This is the platform of a small indoor robot that carries an open laptop; everything else hangs under it. Ten a year. Positions are x, y in mm from its centre, with the driven wheels toward -x.

- Laptop on top, 356 x 261: nothing may stand proud.
- Wheels' inner faces: y ±127. Length: up to 380.
- Bolted through: motor brackets, M3, x -137 and -115, y ±92 and ±105; castors, M4, x 100 and 132, y ±69 and ±101; cross rib, M4, x -102, y ±35 and ±100.
- M3 screws from below, reaching 6 deep: boards, x 2, 58, 96, 152, y ±36; cell holders (-79, 66.6), (-47, 37.4), (-79, -37.4), (-47, -66.6); sensor (-139, ±18); switch (-150, -79), (-150, -35).
- Brass inserts, 4 x 6 long: (-63, ±103).
- Load: 4 kg, plus a hand's 100 N at (-150, 60).

The top must stay flat and the underside must take many small screws, so I want a sheet thick enough to hold threads. PVC of 8 mm is tapped directly: M3 screws reach 6 mm deep and end 2 mm below the top face. It also insulates the boards.

The outline is 330 x 240 mm, which leaves 7 mm to each wheel. The hand presses 48 mm beyond the rib's bolts; if only 80 mm of width shares that, the stress is 100 x 48 / (80 x 8² / 6) = 5.6 MPa.

The twenty clearance holes are countersunk from the top, 6.8 mm for M3 and 9.1 mm for M4, so the heads lie flush. All sinks and the 0.5 mm edge chamfer face up, and every other hole goes straight through. The router can therefore finish the piece in one set-up, with all the holes true to each other. The inserts get plain 4 mm holes.

The model, in CadQuery:

```python
"""Deck."""

import cadquery as cq

CLEAR = {2: 2.4, 3: 3.4, 4: 4.5}
SINK = {3: 6.8, 4: 9.1}
DECK_L, DECK_W, DECK_T, DECK_R = 330, 240, 8, 5
DECK_Z = 58  # underside above the floor
DECK_EDGE = 0.5  # chamfer round the top
RIB_X = -102
RIB_SCREWS = (-100, -35, 35, 100)
AXLE_X = -126
MOTOR_BRACKET_AT = DECK_W / 2
MOTOR_BRACKET_BOLTS = [(x, y) for x in (-11, 11) for y in (15, 28)]
CASTOR_X = 116
CASTOR_Y = 85
CASTOR_HOLES = 32
CELL_PITCH = 14.6
HOLDER_X, HOLDER_Y = -63, 52
HOLDER_HOLES = [(-16, -CELL_PITCH), (16, CELL_PITCH)]
STRAP_SCREWS = 206
INSERT_D = 4
BOARD_HOLES = [(x, y) for x in (-28, 28) for y in (-36, 36)]
DRIVER_X, PROCESSOR_X = 30, 124
PILLAR_H = 6
SONAR_BRACKET_AT = -158
SONAR_BRACKET_SCREWS = [(-18, 19), (18, 19)]
SWITCH_BRACKET_AT = (-DECK_L / 2, -57)
SWITCH_BRACKET_SCREWS = [(-22, 15), (22, 15)]


def under_deck(x, y, turn=0):
    return cq.Location((x, y, DECK_Z), (0, 0, 1), turn)


def spot(place, *point):
    """A point of a placed piece, in the robot's frame."""
    return (place * cq.Location(point)).toTuple()[0]


def on_deck(places, points):
    """Where the holes of pieces under the deck fall on it."""
    return [(round(p[0], 3), round(p[1], 3)) for p in (spot(place, x, y, 0) for place in places for x, y in points)]


HANG = cq.Location((0, 0, 0), (1, 0, 0), 180)
SIDES = (-1, 1)  # the -y side, then the +y side
MOTOR_BRACKETS = [under_deck(AXLE_X, side * MOTOR_BRACKET_AT, 90 + 90 * side) for side in SIDES]
SHIMS = [under_deck(CASTOR_X, side * CASTOR_Y) for side in SIDES]
CASTOR_BOLTS = [(x * CASTOR_HOLES / 2, y * CASTOR_HOLES / 2) for x in SIDES for y in SIDES]
HOLDERS = [under_deck(HOLDER_X, side * HOLDER_Y) * HANG for side in SIDES]
STRAP = under_deck(HOLDER_X, 0)
BOARDS = [under_deck(x, 0) * HANG * cq.Location((0, 0, PILLAR_H)) for x in (DRIVER_X, PROCESSOR_X)]
SONAR_MOUNT = under_deck(SONAR_BRACKET_AT, 0, -90)
SWITCH_MOUNT = under_deck(*SWITCH_BRACKET_AT, -90)
BRACKET_HOLES = on_deck(MOTOR_BRACKETS, MOTOR_BRACKET_BOLTS)
CASTOR_DECK_HOLES = on_deck(SHIMS, CASTOR_BOLTS)
RIB_HOLES = [(RIB_X, y) for y in RIB_SCREWS]
PILLAR_HOLES = on_deck(BOARDS, BOARD_HOLES)
HOLDER_DECK_HOLES = on_deck(HOLDERS, HOLDER_HOLES)
STRAP_HOLES = [(0, side * STRAP_SCREWS / 2) for side in SIDES]
INSERT_HOLES = on_deck([STRAP], STRAP_HOLES)
FOOT_HOLES = on_deck([SONAR_MOUNT], SONAR_BRACKET_SCREWS) + on_deck([SWITCH_MOUNT], SWITCH_BRACKET_SCREWS)
DECK_TAPPED = PILLAR_HOLES + HOLDER_DECK_HOLES + FOOT_HOLES  # M3

deck = (
    cq.Workplane("XY")
    .box(DECK_L, DECK_W, DECK_T, centered=(True, True, False))
    .edges("|Z")
    .fillet(DECK_R)
    .faces(">Z")
    .edges()
    .chamfer(DECK_EDGE)
)
for m, holes in ((3, BRACKET_HOLES), (4, CASTOR_DECK_HOLES + RIB_HOLES)):  # heads lie flush under the laptop
    deck = deck.faces(">Z").workplane(origin=(0, 0, DECK_T)).pushPoints(holes).cskHole(CLEAR[m], SINK[m], 90)
deck = deck.faces(">Z").workplane(origin=(0, 0, DECK_T)).pushPoints(DECK_TAPPED).hole(3)
deck = deck.faces(">Z").workplane(origin=(0, 0, DECK_T)).pushPoints(INSERT_HOLES).hole(INSERT_D)

result = deck
```
